The battery of a spraying drone stands on the frame's deck under a canopy. Design the canopy's right side; the left mirrors it. 100 a year.

x runs back from the joint with the nose piece, y outward from the centre line, z up from the deck.

- Deck: M3 nuts at x = 55 and 220, y = 108.
- Frame screws: heads 7.6 mm wide and 2.2 mm high stand on the deck at x, y = (90, 137), (113, 147), (136, 157) and (240, 90).
- Nose piece: meets this side at x = 0, with 2.9 mm tapping screws from behind at y, z = (133, 56) and (110, 124).
- Lid: its lower edge runs from x, z = (246, 88) to (72, 88) and up to (3, 144).
- Lid hinge: one tapping screw through the rear wall at y = 18, z = 126.
- Tank: begins at x = 252.
- Battery: x = 18 to 218, out to y = 85; its holder reaches y = 105 near the middle.
- An arm's root stands 6 mm above the deck from x = 80 to 115, beyond y = 145.
- Rain must run out. It faces rotor wash, sun, chemicals and handling.

This is a cover, so it needs stiffness and a tidy fit more than strength. It is moulded in PC-ABS with a 2 mm skin, since the material is tough and suits a shell with screw lugs. Plain PC-ABS turns brittle in the sun, so the grade must be UV-stabilised. Solvents in some sprays can crack it where it is under stress, as at the screws, so a side screwed down as in use must stand those sprays before the series is moulded.

The flank is widest at about two fifths of its height and turns in again toward the deck. A one-piece hood couldn't leave its mould, so the canopy is split along the centre line and each side is drawn off sideways. This side ends 0.2 mm from the middle, which leaves a narrow seam in the rear wall. The rear wall and the flange run square to the centre line and would drag over their whole depth, so the mould's outer half must lean 1° toward the tank and 1° toward the deck as it draws off. That gives them 1° of draft. The lugs for the nose screws taper by 2° and keep at least 1°.

A 2.5 mm flange along the deck takes the two M3 screws. It is interrupted where the arm's root and the battery's holder need room. A bulge covers the root, with a notch 7 mm high below it.

The upper edge keeps 0.8 mm from the lid. The rear wall's lower edge is cut up by 3 to 6 mm, so water drains there.

CAD program (build123d, mm):

```python
"""Canopy right. Drawn where it stands in the aircraft: the joint with the nose piece is at x = -290, the deck at z = 623.56."""

import functools
import math
from build123d import *

UP = (Align.CENTER, Align.CENTER, Align.MIN)
BOTH = (1, -1)
CLEAR = {3: 3.4, 4: 4.5, 5: 5.5, 6: 6.6}  # clearance holes
PLATE = 2.28  # stock sheet
BELLY = 563  # underside of the bottom plate
BAY = 56  # between the plates
FLOOR = BELLY + PLATE
CEILING = FLOOR + BAY
DECK = CEILING + PLATE


def tan(angle):
    return math.tan(math.radians(angle))


def facing(point, direction):
    """A place whose z axis points along direction."""
    return Plane(point, z_dir=direction).location


def both_sides(half):
    """A closed outline from its half, given from one end of the centre line to the other."""
    return [*half, *((-u, v) for u, v in half[::-1] if u)]


def block(x0, x1, y0, y1, z0, z1, mode=Mode.ADD):
    with Locations((min(x0, x1), min(y0, y1), min(z0, z1))):
        Box(abs(x1 - x0), abs(y1 - y0), abs(z1 - z0), align=Align.MIN, mode=mode)


def rod(d, start, direction, length, mode=Mode.ADD):
    with Locations(facing(start, direction)):
        Cylinder(d / 2, length, align=UP, mode=mode)


def bore(d, start, direction, length):
    rod(d, start, direction, length, Mode.SUBTRACT)


def prism(plane, outline, start, end, radius=0):
    """An outline on a plane, drawn out from start to end along the plane's normal. A third number rounds that corner."""
    with BuildPart() as part:
        with BuildSketch(plane.offset(start)) as sketch:
            Polygon(*(p[:2] for p in outline), align=None)
            for p in outline:
                if r := (p[2] if len(p) > 2 else radius):
                    fillet(sketch.vertices().sort_by_distance((*p[:2], 0))[0], r)
        extrude(amount=end - start, dir=plane.z_dir)
    return part.part


def faceted(facets, inset=0.0, radius=0.0):
    """The convex body under facets (point, outward normal), each mirrored in y and moved in by inset, its edges rounded."""
    with BuildPart() as part:
        with Locations((0, 0, 600)):
            Box(1400, 1000, 1400)
        for point, normal in facets:
            for side in BOTH if abs(normal[1]) > 1e-6 else (1,):
                plane = Plane((point[0], side * point[1], point[2]), z_dir=(normal[0], side * normal[1], normal[2]))
                split(bisect_by=plane.offset(-inset - radius), keep=Keep.BOTTOM)
        if radius:
            offset(amount=radius, kind=Kind.ARC)
    return part.part


def end_view(line):
    """Facets along x from an end view (y, z), going up."""
    return [((0, *a), (0, b[1] - a[1], a[0] - b[0])) for a, b in zip(line, line[1:])]


FRAME_HALF = 165
SKIN = 2
CANOPY_BACK, NOSE_JOINT = -45, -290  # the nose is a piece of its own
CANOPY_ROWS = [(CANOPY_BACK, 803, (82, 797), (152, 694), (143, 667)),
               (-127, 802, (87, 794), (152, 693), (143, 667)),
               (-208, 797, (96, 785), (151, 691), (143, 667)),
               (NOSE_JOINT, 787, (108, 770), (149, 689), (143, 667))]
SHELF_X, SHELF_HALF, SHELF_EDGE = -160, 163, 647
LID_EDGE = [(CANOPY_BACK + 1, 712), (-218, 712), (-287, 768)]  # in the side view
LID_GAP = 0.8
CANOPY_SCREWS, NOSE_SCREWS = [(-70, 108), (-235, 108)], [(133, 680), (110, 748)]


def canopy_half(row, inset):
    """Corners of a station's half section from the crown down, inset from the skin."""
    _, crown, top, wide, waist = row
    line = [Vector(p) for p in ((-top[0], top[1]), (0, crown), top, wide, waist, (waist[0], DECK - 5), (0, DECK - 5))]
    inward = [Vector(b.Y - a.Y, a.X - b.X).normalized() for a, b in zip(line, line[1:])]
    return [tuple(p + (m + n) * (inset / (1 + m.dot(n))))[:2] for p, m, n in zip(line[1:], inward, inward[1:])]


@functools.cache
def canopy_body(inset=0):
    """The canopy between the nose and the tank; it runs on below the deck and is cut there."""
    with BuildPart() as body:
        for row in CANOPY_ROWS:
            (_, crown), *half = canopy_half(row, inset)
            with BuildSketch(Plane.YZ.offset(row[0])) as section:
                Polygon(*both_sides([(0, crown), *half]), align=None)
                fillet(section.vertices().filter_by(lambda v: v.Y > 740), 10 - inset)
        loft()
    return body.part


FLANGE_T, FLANGE_Y, CANOPY_SEAM, LUG_DRAFT = 2.5, 96, 0.2, 2
BACK_WALL = [(0, 764), (101, 760), (136, LID_EDGE[0][1] - LID_GAP)]  # its upper edge (y, z)
BRIDGE_SCREWS = [(18, 750), (-18, 750)]
SHELF_VENT = (SHELF_X - 14, DECK + 12)  # drilled where the sprue stood
ARM_NOTCH = (-221, -143, 128, DECK + 7)  # clears a front arm's root: x from and to, y, z


def lid_prism(gap):
    """All that lies over the lid's edge, widened by gap."""
    with BuildSketch() as side:
        Polygon(*LID_EDGE[::-1], (LID_EDGE[0][0], 820), (LID_EDGE[-1][0], 820), align=None)
        if gap:
            offset(amount=gap, kind=Kind.INTERSECTION)
    return extrude(Plane.XZ * side.sketch, FRAME_HALF, both=True, mode=Mode.PRIVATE)


def shelf(inset):
    """The fairing over a front arm's hinge."""
    waist = CANOPY_ROWS[0][4]
    return faceted([((SHELF_X, 0, 0), (1, 0, 0)), ((SHELF_X - 8, SHELF_HALF, 0), (1, 1, 0)), ((NOSE_JOINT + 8, SHELF_HALF, 0), (-1, 0.4, 0)), ((NOSE_JOINT + 0.5, 0, 0), (-1, 0, 0)),
                    *end_view([(SHELF_HALF, DECK), (SHELF_HALF, SHELF_EDGE), (waist[0] - 2, waist[1])]), ((0, 0, waist[1]), (0, 0, 1)), ((0, 0, DECK - 5), (0, 0, -1))], inset)


@functools.cache
def canopy_form():
    """The right side as a solid, run on past the joint with the nose."""
    with BuildPart() as form:
        add(canopy_body())
        extrude(form.faces().sort_by(Axis.X)[0], 30)
        add(shelf(0) & Solid.make_box(400, 100, 100, Plane((-400, 135, 600))))
        split(bisect_by=Plane.XY.offset(DECK))
        split(bisect_by=Plane.ZX.offset(CANOPY_SEAM))
        add(prism(Plane.YZ, [*BACK_WALL, (200, BACK_WALL[-1][1]), (200, 820), (0, 820)], CANOPY_BACK - SKIN, CANOPY_BACK + 1), mode=Mode.SUBTRACT)
    return form.part


@functools.cache
def canopy_shell():
    """The right side as moulded, with its floor flange and its half of the wall toward the tank."""
    x0, x1, y0, z1 = ARM_NOTCH
    opening = lid_prism(LID_GAP)
    with BuildPart() as room:
        add([canopy_body(SKIN), shelf(SKIN)])
        block(CANOPY_BACK - SKIN, 0, 0, 200, DECK - 10, 820, Mode.SUBTRACT)
        add(prism(Plane.XY, [(-300, FLANGE_Y), (x0 - 6, FLANGE_Y), (x0, 200), (-300, 200)], DECK - 10, DECK + FLANGE_T), mode=Mode.SUBTRACT)
        add(prism(Plane.XY, [(0, FLANGE_Y), (0, 200), (x1, 200), (x1 + 6, FLANGE_Y)], DECK - 10, DECK + FLANGE_T), mode=Mode.SUBTRACT)
        for y, z in NOSE_SCREWS:
            with BuildSketch(Plane((NOSE_JOINT, y - 6, z), x_dir=(1, 0, 0), z_dir=(0, 1, 0))):
                Rectangle(2 * (FLANGE_T - 9 * tan(LUG_DRAFT)), 12)
            extrude(amount=25, taper=-LUG_DRAFT, mode=Mode.SUBTRACT)
    with BuildPart() as side:
        add(canopy_form())
        split(bisect_by=Plane.YZ.offset(NOSE_JOINT))
        add(room.part, mode=Mode.SUBTRACT)
        add(split(opening, Plane.YZ.offset(CANOPY_BACK - SKIN), Keep.BOTTOM, mode=Mode.PRIVATE), mode=Mode.SUBTRACT)
        block(NOSE_JOINT, LID_EDGE[-1][0], 0, FRAME_HALF, LID_EDGE[-1][1] - 1, 820, Mode.SUBTRACT)
        block(x0, x1, y0, 200, DECK, z1, Mode.SUBTRACT)
        add(prism(Plane.YZ, [(0, DECK), (FLANGE_Y, DECK), (FLANGE_Y, DECK + 3), (0, DECK + 6)], CANOPY_BACK - SKIN, CANOPY_BACK), mode=Mode.SUBTRACT)  # drains, and clears the frame's screws
    return side.part


def canopy_holes():
    """Start, direction, diameter and depth of the holes in the right side."""
    return [*(((x, y, DECK), (0, 0, 1), CLEAR[3], FLANGE_T + 2) for x, y in CANOPY_SCREWS),
            *(((NOSE_JOINT, y, z), (1, 0, 0), 3.2, FLANGE_T + 2) for y, z in NOSE_SCREWS),
            ((CANOPY_BACK, *BRIDGE_SCREWS[0]), (-1, 0, 0), 3.2, SKIN + 2),
            ((SHELF_VENT[0], SHELF_HALF + 1, SHELF_VENT[1]), (0, -1, 0), 3.4, SKIN + 3)]


@functools.cache
def canopy_side():
    with BuildPart() as side:
        add(canopy_shell())
        for start, direction, d, depth in canopy_holes():
            bore(d, start, direction, depth)
    return side.part


result = canopy_side()
```
